- Purpose: the replaceable face that a sliding bar is clamped against, in the channel of a leg brace's telescopic upright.
- Datum: the closed lower end of the channel's recess, on the centreline.
- Recess: 30 mm wide, 4 mm deep, 4 mm corner radii, open at the upright's top edge 34.5 mm above the datum. Below it the channel's floor is solid, and this part's face must come level with that floor.
- The web behind is 2.5 mm thick. It has countersunk M3 holes 10.5 mm to each side, at 6.5 and 28.5 mm.
- Two M6 clamp screws slide along the centreline from below the datum. The web's own slot, 6.6 mm wide, ends at 29.5 mm and must be what stops them.
- Load: clamping force, and 20 N m of twist from the bar.
- Sweat and dust. 30 a year.

The bar rubs and presses here each time the length is set, so the face is a separate plate that can be changed. It is 4 mm thick, which brings it level with the solid floor. 7075 aluminium, anodised, resists the pressure of the twisted bar.

The plate is flat and is laser-cut; the threads follow in a jig. It is 29.6 mm wide and 34 mm long, so it drops into the recess with 0.2 mm at each side.

The slot opens through the lower end, because the clamp screws come from there. It is 7 mm wide and ends at 29.7 mm, a little beyond the web's slot, so the screws never strike this part.

Its M3 threads take screws from outside. A 6 mm screw leaves 3.5 mm in the 4 mm plate and stays clear of the bar.

The part in CadQuery (millimetres):

```python
"""Lower liner. Y runs up the upright, and the closed lower end of the recess, the datum, is at y = 119.5.
The bar is clamped against the face at z = 0; the face at z = 4 lies on the web."""

import cadquery as cq

LOWER_TRAVEL = (-30, 10)
CLEAR = {2.5: 2.7, 3: 3.4, 4: 4.5, 5: 5.5, 6: 6.6}


def both_sides(*points):
    return [(side * x, y) for x, y in points for side in (1, -1)]


GROOVE_R = 4
LOWER_CLAMPS = (113, 136)
LOWER_LINER_BOLTS = both_sides((10.5, 126), (10.5, 148))
LINER_W = 29.6
LINER_T = 4
LOWER_LINER_Y = (120, 154)
CLAMP_PLAY = (CLEAR[6] - 6) / 2
LOWER_SLOT = (LOWER_CLAMPS[0] + LOWER_TRAVEL[0] + CLAMP_PLAY, LOWER_CLAMPS[1] + LOWER_TRAVEL[1] - CLAMP_PLAY)
LOWER_LINER_THREAD = 3


def slot(width, span):
    """A slot between two centres on the Y axis, as deep as the liner is thick."""
    return (
        cq.Workplane("XY", origin=(0, sum(span) / 2, 0))
        .slot2D(span[1] - span[0] + width, width, 90)
        .extrude(LINER_T)
    )


liner = (
    cq.Workplane("XY", origin=(0, sum(LOWER_LINER_Y) / 2, 0))
    .rect(LINER_W, LOWER_LINER_Y[1] - LOWER_LINER_Y[0])
    .extrude(LINER_T)
    .edges("|Z")
    .fillet(GROOVE_R)
    .cut(slot(CLEAR[6] + 0.4, LOWER_SLOT))
    .faces(">Z")
    .workplane(origin=(0, 0, LINER_T))
    .pushPoints(LOWER_LINER_BOLTS)
    .hole(LOWER_LINER_THREAD)
)

result = liner
```
